Inside a robot's wheel, one rotating piece joins the motor's magnet ring, the bearings, an encoder ring and the wheel rim. Take z = 0 at the encoder ring's seat, with z outward.

- Magnet ring: 72 mm bore, from z = 4 to 33, bonded on.
- Encoder ring: 60 mm outside, 44 mm bore, 2 mm thick, lying from z = −2 to 0; it must run true.
- Two bearings, 35 mm outside and 10 mm wide, at z = 0 to 10 and 25.5 to 35.5.
- The fixed 17 mm axle ends at z = 39; its retaining ring is fitted from outside, before the rim.
- The rim seats at z = 42.5 in an 80 mm pilot 1.5 mm deep, with six M5 screws on a 56 mm circle.
- Beyond z = 33, stay within 86 mm diameter, clear of the windings.
- Peak torque 10 N m. Make 400 a year.

Four rings must share one axis, so every seat is turned on one piece of 6061 aluminium, which is light and cuts quickly.

The outside steps up from the encoder end. A 43.97 mm spigot, 2 mm long, centres the encoder ring; a 71.97 mm seat takes the magnets; and a 79.96 mm flange from z = 33 stops them and enters the rim's pilot. The magnets' bond carries little: 10 N m at 36 mm radius is 278 N over π × 72 × 29 = 6560 mm², or 0.04 MPa.

Inside, the bearing seats are 34.98 mm for a press fit, and a 30 mm bore between them leaves a shoulder for each outer ring. The outer end stays open so that the retaining ring can be reached.

Six M5 threads, 12 mm deep, lie in the flange's face. At 28 mm radius they share 357 N, about 60 N each.

The part in OpenSCAD (millimetres):

```openscad
// Rotor hub.

$fn = 192;

THREAD = 5;
PITCH = 0.8;
TAP_DRILL = 4.2;
LEAD_IN = 0.5;
ROTOR_BORE = 72;
BEARING = [17, 35, 10];  // 6003
HUB_L = 42.5;
HUB_SEAT = 33;
HUB_FLANGE = 80;
HUB_BORE = 30;
HUB_SCREWS = 56;
BEARING_SPAN = 25.5;
ENCODER = [60, 44, 2];
eps = 0.01;

// The core hole under a blind thread.
function drill_depth(depth) = depth + 3 * PITCH;

// A blind thread, down from the origin.
module tapped(depth) {
    translate([0, 0, -depth])
        cylinder(d = THREAD, h = depth + eps);
    translate([0, 0, -drill_depth(depth)])
        cylinder(d = TAP_DRILL, h = drill_depth(depth) + eps);
}

// A spigot centres the encoder's ring.
function hub_outside() =
    let (
        spigot = ENCODER[1] / 2 - 0.015,
        seat = ROTOR_BORE / 2 - 0.015,
        flange = HUB_FLANGE / 2 - 0.02
    )
    [
        [spigot - 0.3, -ENCODER[2]],
        [spigot, 0.3 - ENCODER[2]],
        [spigot, 0],
        [seat - 1, 0],
        [seat, 1],
        [seat, HUB_SEAT],
        [flange, HUB_SEAT],
        [flange, HUB_L - LEAD_IN],
        [flange - LEAD_IN, HUB_L]
    ];

// From the top down.
function hub_inside() =
    let (
        seat = BEARING[1] / 2 - 0.01,  // seats N7
        bore = HUB_BORE / 2
    )
    [
        [seat + LEAD_IN, HUB_L],
        [seat, HUB_L - LEAD_IN],
        [seat, BEARING_SPAN],
        [bore, BEARING_SPAN],
        [bore, BEARING[2]],
        [seat, BEARING[2]],
        [seat, LEAD_IN - ENCODER[2]],
        [seat + LEAD_IN, -ENCODER[2]]
    ];

module hub() {
    difference() {
        rotate_extrude()
            polygon(concat(hub_outside(), hub_inside()));
        for (i = [0:5])
            rotate([0, 0, i * 60])
                translate([HUB_SCREWS / 2, 0, HUB_L])
                    tapped(12);
    }
}

hub();
```
